- Job: stiffens a thin shelf that carries the front of a robot's body forward of its frame.
- Datum: the shelf's top face on the body's centreline; x is distance to the right, y forward, z up. The frame tube's middle lies at y -70.
- Frame tube: 30 mm square, outer flank at x 90, with M5 threads at y -70, z -26 and +14.
- Shelf: 2 mm sheet. Its front plate hangs down from z 0 to -68, with its rear face at y 80 and 4.5 mm holes at x 106, z -57 and -39. Screws come from the front; there is no room for a spanner behind.
- At the tube the shelf's rear edge turns up, in front of the tube.
- Load: 50 N down at the front plate, a quarter of a person's 200 N lean. The seams nearby are 0.6 mm wide.
- 1,000 a year.

With 0.6 mm seams close by, stiffness decides. Flat 2 mm sheet bends easily but is stiff on edge, so the gusset is an upright web from the tube's flank to the shelf's front plate, up to 62 mm deep.

The weakest section is just ahead of the tube, about 43 mm deep. There 50 N x 137 mm = 6,850 N mm over 616 mm³ gives 11 MPa, low for this aluminium. The two M5 bolts stand 40 mm apart and share the turning moment: 50 x 152 / 40 = 190 N each.

It is laser cut from 5052 sheet, with one bend: a flange at the nose that lies flat behind the front plate. Two self-clinching M4 nuts in it take the screws from the front. The web passes 2 mm below the shelf and steps up behind its turned edge to reach the upper bolt.

The model, in FreeCAD:

```python
"""Right gusset. Here x runs to the body's left and y to its rear, both opposite to the brief's."""

import math
import FreeCAD as App
import Part
from FreeCAD import Vector

CLEAR = {3: 3.4, 4: 4.5, 5: 5.5, 6: 6.6}  # ISO 273 clearance holes
UPRIGHT_X = 75
UPRIGHT_Y = 70
TUBE = 30
SHEET = 2
SHELF_Y = -82
SHELF_HALF = 124
APRON = 68
TUBE_FRONT, TUBE_REAR = UPRIGHT_Y - TUBE / 2, UPRIGHT_Y + TUBE / 2
GUSSET_X, GUSSET_NOSE, GUSSET_FLANGE = UPRIGHT_X + TUBE / 2, (-66, -30), 26  # heights count from the shelf's top
GUSSET_BOLTS, GUSSET_SCREWS = (-26, 14), [(GUSSET_X + 16, z) for z in (-57, -39)]


def rounded(corners):
    """A face from corners given as (point, radius); the first corner is sharp."""
    edges = []
    start = corners[0][0]
    for i in range(1, len(corners)):
        point, radius = corners[i]
        if radius == 0:
            edges.append(Part.LineSegment(start, point).toShape())
            start = point
            continue
        back = (corners[i - 1][0] - point).normalize()
        ahead = (corners[(i + 1) % len(corners)][0] - point).normalize()
        half = back.getAngle(ahead) / 2
        first = point + back * (radius / math.tan(half))
        middle = point + (back + ahead).normalize() * (radius / math.sin(half) - radius)
        last = point + ahead * (radius / math.tan(half))
        edges.append(Part.LineSegment(start, first).toShape())
        edges.append(Part.Arc(first, middle, last).toShape())
        start = last
    edges.append(Part.LineSegment(start, corners[0][0]).toShape())
    return Part.Face(Part.Wire(edges))


def make_left_gusset():
    """A web on edge from the upright's flank to the shelf's apron, which carries the column's front; z = 0 is the shelf's top."""
    (low, high), front = GUSSET_NOSE, SHELF_Y + SHEET
    neck, under, heel, top = TUBE_FRONT + SHEET, -2 * SHEET, GUSSET_BOLTS[0] - 12, GUSSET_BOLTS[1] + 12

    # the bent sheet, with an inside radius of one thickness
    section = rounded([
        (Vector(GUSSET_X + GUSSET_FLANGE, front, -APRON), 0),
        (Vector(GUSSET_X, front, -APRON), 2 * SHEET),
        (Vector(GUSSET_X, TUBE_REAR + 1, -APRON), 0),
        (Vector(GUSSET_X + SHEET, TUBE_REAR + 1, -APRON), 0),
        (Vector(GUSSET_X + SHEET, front + SHEET, -APRON), SHEET),
        (Vector(GUSSET_X + GUSSET_FLANGE, front + SHEET, -APRON), 0),
    ])
    sheet = section.extrude(Vector(0, 0, 2 * APRON))

    # its outline from the side
    side = rounded([
        (Vector(0, SHELF_Y, low), 0),
        (Vector(0, 0, low), 3),
        (Vector(0, TUBE_REAR, heel), 3),
        (Vector(0, TUBE_REAR, top), 3),
        (Vector(0, neck, top), 3),
        (Vector(0, neck, under), 3),
        (Vector(0, SHELF_Y + 50, under), 3),
        (Vector(0, SHELF_Y + 20, high), 3),
        (Vector(0, SHELF_Y, high), 0),
    ])
    gusset = sheet.common(side.extrude(Vector(SHELF_HALF, 0, 0)))

    holes = [Part.makeCylinder(CLEAR[5] / 2, SHELF_HALF, Vector(0, UPRIGHT_Y, z), Vector(1, 0, 0)) for z in GUSSET_BOLTS]
    holes += [Part.makeCylinder(5.4 / 2, 3 * SHEET, Vector(x, SHELF_Y, z), Vector(0, 1, 0)) for x, z in GUSSET_SCREWS]  # self-clinching nuts M4
    return gusset.cut(holes).removeSplitter()


result = make_left_gusset().mirror(Vector(0, 0, 0), Vector(1, 0, 0))
Part.show(result)
```
